Datum: elbow axis, at the servo's middle.
- Front half of a robot's left forearm cover; painted skin, in view.
- Back half: meets it 9 behind the axis.
- Inside: servo reaching 14.3 to front and back and 35 down.
- Link plate: front face 14.3 behind the axis, with 20 mm M3 spacers on it, 10 inward and 62 down, and 17 inward and 97 down.
- Hand: 25 mm spigot, 151 down, 26 inward, 9 behind. Its 4 mm tongue (front face 14.3 behind, M3 hole 24 inward, 134 down) is clamped between the halves.
- Upper arm's cuff: 64 × 62 inside, lower edge 25.5 up. The forearm's top turns inside it.
- A fixed steel stay, 16 wide, front face 25 behind the axis, passes through the forearm's top. It holds a yoke round the servo's ends, 48 wide and 20 high, from 10 in front of the axis to 25 behind, and the forearm turns round this. The elbow bends forward 90° and must stop just past that, against 3 N m.
- 300 a year.

This is a visible skin with bosses inside and a matching back half, so I mould it in ABS with a 2 mm wall and paint it. It pulls forward, square to the seam.

The top is a dome small enough to turn in the cuff. A slot 26 wide is cut into it, starting 24.3 above the axis. As the elbow bends, this end swings back and meets the stay at 92°. The lever there is about 19 mm, so 3 N m presses with about 160 N on 16 × 2 mm: 5 MPa, easy for ABS.

Three bosses take M3 brass inserts, 6 long, because the halves will be opened for service. Two end at the spacers, 5.8 in front of the axis. The third runs back past the seam to the hand's tongue. All have 0.6° of draft and are cored down to the skin, so that there is no solid lump to sink. But their walls, which the inserts need, are 2.2 to 2.6 mm thick where they meet the 2 mm skin, and only about 1.2 would be safe from marks. So the skin over the three bosses must be filled and rubbed down before it is painted.

The wrist is closed by a 2 mm floor with a 25.4 opening, 0.2 clear all round the spigot.

CAD program (build123d, mm):

```python
"""Left forearm front, hanging straight down: z is up and -y is the front.

The origin is on the floor under the robot's middle; the elbow axis runs along x, with the servo's middle at (178, -9, 892).
"""

import math
from functools import cache
from build123d import *

X, Y, Z = Vector(1, 0, 0), Vector(0, 1, 0), Vector(0, 0, 1)
FRONT, BACK = -1, 1
FOREARM = [(730, 150, 18, -20, 20, 2.2), (783, 160, 26, -26, 26, 2.3), (822, 167, 32, -30, 30, 2.4), (850, 173, 34, -31, 31, 2.4),
           (885, 177, 33, -31, 31, 2.5), (906, 178, 32, -30, 30, 2.8), (918, 178, 29, -28, 28, 2.8), (926, 178, 22, -22, 22, 2.5), (934, 178, 9, -8, 8, 2.4)]
PALM = [(658, 136, 7, -30, 30, 2.6), (672, 138, 13, -36, 36, 2.8), (700, 143, 18, -35, 34, 2.5), (724, 149, 19, -27, 26, 2.3), (740, 152, 18, -20, 20, 2.2)]
ARM_WALL = 2
DRAFT, BOSS_DRAFT, BOSS_WALL = 1, 0.6, 1.8  # of the mouldings
INSERT_L = {3: 6, 4: 8}  # brass heat-set inserts by their thread, in holes 1 wider
SEAM = 0.4


def polar(r, angle):
    return (r * math.cos(math.radians(angle)), r * math.sin(math.radians(angle)))


BOSS_FLOOR = 3
SERVO_W = 28.5
ELBOW_X = 178
ELBOW_Y = -9
ELBOW_Z = 892
WRIST_Z = 741
SERVO_PLATE_T = 4
ELBOW_SLOT, ELBOW_SLOT_ENDS = 26, {FRONT: 24.3, BACK: 30}  # its ends, over the axis, stop the forearm at 92 and -5 degrees
FOREARM_SCREWS, FOREARM_LINK_Y, FOREARM_SPACER = [(168, 830), (161, 795)], ELBOW_Y + SERVO_W / 2, 20
WRIST_SCREW, WRIST_SPIGOT, WRIST_PLAY = (154, 758), 25, 0.2
CUT, KEEP = Mode.SUBTRACT, Mode.INTERSECT


def at_y(y, points):
    return [Vector(x, y, z) for x, z in points]


def shifted(points, dx=0, dy=0):
    return [(x + dx, y + dy, *rest) for x, y, *rest in points]


def pegs(points, way, d, length):
    return [Solid.make_cylinder(d / 2, length, Plane(point, z_dir=way)) for point in points]


def drill(points, way, d, depth):
    add(pegs(points, way, d, depth), mode=CUT)


def block(xs, ys, zs):
    low, high = zip(*map(sorted, (xs, ys, zs)))
    return Solid.make_box(*(b - a for a, b in zip(low, high)), Plane(low))


def outline(corners):
    """A face through corners (x, y) or (x, y, radius)."""
    spots, ends, edges = [Vector(*c[:2]) for c in corners], [], []
    for k, corner in enumerate(corners):
        here = spots[k]
        back, on = (spots[k - 1] - here).normalized(), (spots[(k + 1) % len(spots)] - here).normalized()
        half, r = math.acos(max(back.dot(on), -1)) / 2, corner[2] if len(corner) > 2 else 0
        middle = here + (back + on).normalized() * (r / math.sin(half) - r) if r else None
        if back.dot(on) > -1 + 1e-9:
            ends.append((here + back * (r / math.tan(half)), middle, here + on * (r / math.tan(half))))
    for k, (start, middle, end) in enumerate(ends):
        edges.append(Edge.make_line(ends[k - 1][2], start))
        if middle is not None:
            edges.append(Edge.make_three_point_arc(start, middle, end))
    face = Face(Wire(edges))
    return face if face.normal_at().Z > 0 else -face


def symmetric(half):
    """Corners of the left half, followed by their mirror images."""
    return [*half, *((-x, *rest) for x, *rest in reversed(half) if x)]


def along_y(face, y0, y1):
    """A face drawn in x and z, extruded from y0 to y1."""
    return Solid.extrude(Plane.XZ.offset(-y0) * face, Y * (y1 - y0))


def along_x(face, x0, x1):
    return Solid.extrude(Plane.YZ.offset(x0) * face, X * (x1 - x0))


def eased(rows, count):
    """Rows at even steps, on curves that pass through the given ones and never overshoot them."""
    steps = [math.hypot(b[0] - a[0], max(abs(v - u) for u, v in zip(a[1:5], b[1:5]))) for a, b in zip(rows, rows[1:])]
    rates = [[(v - u) / h for u, v in zip(a, b)] for a, b, h in zip(rows, rows[1:], steps)]
    slopes = [rates[0], *([2 * p * q / (p + q) if p * q > 0 else 0 for p, q in zip(a, b)] for a, b in zip(rates, rates[1:])), rates[-1]]
    out = []
    for i in range(count):
        s, k = i * sum(steps) / (count - 1), 0
        while k < len(steps) - 1 and s > steps[k]:
            s, k = s - steps[k], k + 1
        t, h = s / steps[k], steps[k]
        out.append([(1 + 2 * t) * (1 - t) ** 2 * a + t * (1 - t) ** 2 * h * p + t * t * (3 - 2 * t) * b + t * t * (t - 1) * h * q
                    for a, b, p, q in zip(rows[k], rows[k + 1], slopes[k], slopes[k + 1])])
    return out


def superellipse(angle, fullness):
    c, s = polar(1, angle)
    return polar((abs(c) ** fullness + abs(s) ** fullness) ** (-1 / fullness), angle)


def lofted(sections, inset, closed):
    """A solid through level sections of points, moved inward square to its surface."""
    wires = []
    for i, points in enumerate(sections):
        below, above, last = sections[max(i - 1, 0)], sections[min(i + 1, len(sections) - 1)], len(points) - 1
        runs = [points[(k + 1) % len(points)] - points[k - 1] if closed else points[min(k + 1, last)] - points[max(k - 1, 0)] for k in range(len(points))]
        normals = [run.cross(b - a).normalized() for run, a, b in zip(runs, below, above)]
        rise = sum(n.Z for n in normals) / len(normals)
        moved = [p - (Vector(n.X, n.Y) * ((1 - n.Z * rise) / (1 - n.Z ** 2)) + Z * rise) * inset for p, n in zip(points, normals)]
        curve = Edge.make_spline(moved, periodic=closed, parameters=list(range(len(moved) + closed)))
        wires.append(Wire([curve] if closed else [curve, Edge.make_line(moved[-1], moved[0])]))
    return Solid.make_loft(wires)


def skin(rows, inset=0, count=20):
    sections = [[Vector(x + half * u, (front + back) / 2 + (back - front) / 2 * v, z) for u, v in (superellipse(angle, n) for angle in range(30, 390, 15))]
                for z, x, half, front, back, n in eased(rows, count)]
    return lofted(sections, inset, True)


def lean(length, draft=DRAFT):
    return length * math.tan(math.radians(draft))


def cones(points, way, d, length, draft=BOSS_DRAFT):
    """Pegs that widen along their way."""
    return [Solid.make_cone(d / 2, d / 2 + lean(length, draft), length, Plane(point, z_dir=way)) for point in points]


def ridge(inset=0):
    """What is cut away over a flat that crosses a seam, so that both halves have draft."""
    return along_x(outline(symmetric([(0, -inset), (120, -inset - lean(120)), (120, 60)])), -200, 200)


def cored_bosses(seats, way, within, bore, wall=BOSS_WALL, parallel=8):
    """Moulded bosses from their seats to the shell, cored down to its wall; the bore is parallel where a tapping screw grips."""
    for seat in seats:
        point, normal = min(((p, n) for p, n in within.find_intersection_points(Axis(seat, way)) if (p - seat).dot(way) > 0), key=lambda hit: (hit[0] - seat).length)
        square, length = abs(normal.dot(way)), (point - seat).length
        depth = round(length - (1 + bore / 2 * math.sqrt(1 - square ** 2)) / square, 1)
        add(cones([seat], way, bore + 2 * wall, length + 15)[0] & within)
        if parallel:
            drill([seat], way, bore, depth if depth < parallel + 2 else parallel)
        if depth >= parallel + 2:
            add(cones([seat + way * parallel], way, bore, depth - parallel, -BOSS_DRAFT), mode=CUT)


def insert_bosses(points, y, within, d=3):
    """Bosses from a moulded front shell back to y, for heat-set inserts; the tapered hole has the insert's size at half its length."""
    cored_bosses(at_y(y, points), -Y, within, d + 1 + lean(INSERT_L[d], BOSS_DRAFT), (d + 1) / 2, 0)


def well_d(screw_d):
    return 2 * screw_d + 1.5


def screw_wells(seats, way, within, screw_d):
    """Moulded wells from their seats out through the shell, with a screw's seat at the bottom."""
    add([boss & within for boss in cones(seats, way, well_d(screw_d) + 2 * BOSS_WALL, 120, DRAFT)])
    add(cones([seat + way * BOSS_FLOOR for seat in seats], way, well_d(screw_d), 120, DRAFT), mode=CUT)
    drill(seats, way, screw_d * 1.2, BOSS_FLOOR)


def patch(outer, inner, region, opening=None):
    """The layer between two skins, inside a region."""
    with BuildPart() as part:
        add(outer)
        add(region, mode=KEEP)
        add(inner, mode=CUT)
        if opening:
            add(opening, mode=CUT)
    return part.part


def arm_side(side, foot):
    return block((100, 260), (side * SEAM / 2, side * 60), (foot, 1200))


@cache
def forearm_body(inset):
    """One smooth skin from the wrist to the dome over the elbow."""
    return skin(FOREARM, inset, 32) - Location((PALM[-1][1], 0, WRIST_Z), (180, 0, 0)) * ridge(inset)


def elbow_slot(side, more=0):
    half, floor = ELBOW_SLOT / 2 + more, ELBOW_SLOT_ENDS[side] - more
    return along_y(outline(shifted(symmetric([(half, floor, 3), (half, 60)]), ELBOW_X, ELBOW_Z)), 0, side * 60)


def wrist_spigot(more, z0, z1):
    return pegs([(PALM[-1][1], 0, WRIST_Z + z0)], Z, WRIST_SPIGOT + 2 * more, z1 - z0)[0]


def forearm_half(side):
    within = forearm_body(ARM_WALL / 2)
    with BuildPart() as part:
        add(patch(forearm_body(0), forearm_body(ARM_WALL), arm_side(side, 700), elbow_slot(side)))
        add(wrist_spigot(WRIST_PLAY, -1, ARM_WALL + 1), mode=CUT)
        if side == FRONT:
            insert_bosses(FOREARM_SCREWS, FOREARM_LINK_Y - FOREARM_SPACER, within)
            insert_bosses([WRIST_SCREW], FOREARM_LINK_Y, within)
        else:
            screw_wells(at_y(FOREARM_LINK_Y + SERVO_PLATE_T, [*FOREARM_SCREWS, WRIST_SCREW]), Y, within, 3)
    return part.part


@cache
def make_left_forearm_front():
    return forearm_half(FRONT)


result = make_left_forearm_front()
```
